A short shaft carries the drive from a belt pulley to a mitre gear inside a robot's wrist. Distances run along it from the wrist centre.

The mitre gear has an 8 mm bore and its back at 20, with a 2 mm shim behind. Two ball bearings, 8 × 16 × 5, fill 22 to 27 and 50 to 55. A 5.5 mm spacer follows, then the pulley, bore 8, from 60.5 to 80.7. Gear and pulley each have one M4 set screw. The gear's mate and its shaft face the centre from the side, so stay 8 mm away from it.

The belt pulls with about 100 N at 74 mm, always from the same side. Torque reaches 0.6 N m and speed about 5,000 rpm, in both directions. Gear and pulley must come off for repair. One per robot, 120 a year.

The belt's pull stands still while the shaft turns, so each bearing's inner ring sees it all the way round and would creep on a loose seat. The two journals are therefore ground to 8 k5, 0.001 to 0.007 mm over size, in one set-up so that they run true to each other. The ends beside them are turned to 8 mm, for gear and pulley to slide on and off.

Between the bearings a 10 mm collar, 23 mm long, sets their distance. Each bearing is pressed on from its own end up to the collar. In a plain corner a grinding wheel leaves a radius, and bearings of this size clear only 0.2 mm: they might not reach the collar. Each journal therefore has an undercut beside the collar, 1 mm wide and 0.1 mm deep, where the wheel runs out. The turning tool may leave a radius of up to 0.2 mm in its corner, which lies deep enough to clear the bearing. In the 7.8 mm that the undercut leaves, the belt's bending makes at most 47 MPa.

The belt acts about 22 mm outside the outer bearing's middle: 2.2 N m, or 44 MPa in 8 mm. Torsion adds 6 MPa. C45 from bright bar carries that without hardening.

A flat 0.5 mm deep at each end takes the set screw, so that its burr doesn't jam the hub. The shaft begins 8 mm from the centre, and ends flush with the pulley.

The part in build123d (millimetres):

```python
"""Mitre shaft."""

import math
from functools import cache
from build123d import *

LEAD_IN = 0.5
PULLEY_Y = 60.5
TRUNNION_Y = (-22, -39, -55)
SHAFT_BEARING = (8, 16, 5)
SHAFT_D = 8
MITRE_BACK = 20


def turned(*profile):
    """A solid of revolution about z, from (radius, z) corners; a third number rounds its corner."""
    with BuildPart() as solid:
        with BuildSketch(Plane.XZ) as outline:
            Polygon(*[corner[:2] for corner in profile], align=None)
            for r, z, blend in [corner for corner in profile if len(corner) > 2]:
                fillet(outline.vertices().sort_by_distance((r, z))[0], blend)
        revolve(axis=Axis.Z)
    return solid.part


def block(x, y, z):
    """A box between two values of each coordinate."""
    return Solid.make_box(x[1] - x[0], y[1] - y[0], z[1] - z[0], Plane((x[0], y[0], z[0])))


def eased(r, z0, z1):
    """The outline of a spigot from z0 to z1, with its lead-in at z0."""
    return [(r - LEAD_IN, z0), (r, z0 + math.copysign(LEAD_IN, z1 - z0)), (r, z1)]


PULLEY_LENGTH = 20.2
SHAFT_FLAT = 0.5
MITRE_SHAFT_ENDS, MITRE_SHAFT_COLLAR = (8, PULLEY_Y + PULLEY_LENGTH), (SHAFT_BEARING[2] - TRUNNION_Y[0], -TRUNNION_Y[2] - SHAFT_BEARING[2])
MITRE_SHAFT_FLATS = ((MITRE_SHAFT_ENDS[0], MITRE_BACK), (PULLEY_Y, MITRE_SHAFT_ENDS[1]))
MITRE_COLLAR_D = 10
MITRE_JOURNAL_D = SHAFT_BEARING[0] + 0.007
MITRE_JOURNALS = ((MITRE_SHAFT_COLLAR[0] - SHAFT_BEARING[2], MITRE_SHAFT_COLLAR[0]), (MITRE_SHAFT_COLLAR[1] + SHAFT_BEARING[2], MITRE_SHAFT_COLLAR[1]))  # each up to the collar
MITRE_UNDERCUT = (1, 0.1)  # where the grinding wheel runs out beside the collar: width, and depth below the shaft's 8 mm


def mitre_shaft_ends(journal_d):
    """The outlines of the gear's end and the pulley's end: the hub's seat, a lead-in, the bearing's journal, its undercut and the collar."""
    width, root = MITRE_UNDERCUT[0], SHAFT_D / 2 - MITRE_UNDERCUT[1]
    return [[*eased(SHAFT_D / 2, end, start), (journal_d / 2, start + math.copysign(LEAD_IN, collar - start)),
              *[(r, collar - math.copysign(width, collar - start)) for r in (journal_d / 2, root)], (root, collar), (MITRE_COLLAR_D / 2, collar)]
            for end, (start, collar) in zip(MITRE_SHAFT_ENDS, MITRE_JOURNALS)]


@cache
def make_mitre_shaft():
    """z: from the wrist centre. A flat at each end takes a set screw."""
    gear_end, pulley_end = mitre_shaft_ends(MITRE_JOURNAL_D)
    with BuildPart() as shaft:
        add(turned((0, MITRE_SHAFT_ENDS[1]), *pulley_end, *gear_end[::-1], (0, MITRE_SHAFT_ENDS[0])))
        for span in MITRE_SHAFT_FLATS:
            add(block((SHAFT_D / 2 - SHAFT_FLAT, SHAFT_D), (-SHAFT_D, SHAFT_D), span), mode=Mode.SUBTRACT)
    return shaft.part


result = make_mitre_shaft()
```
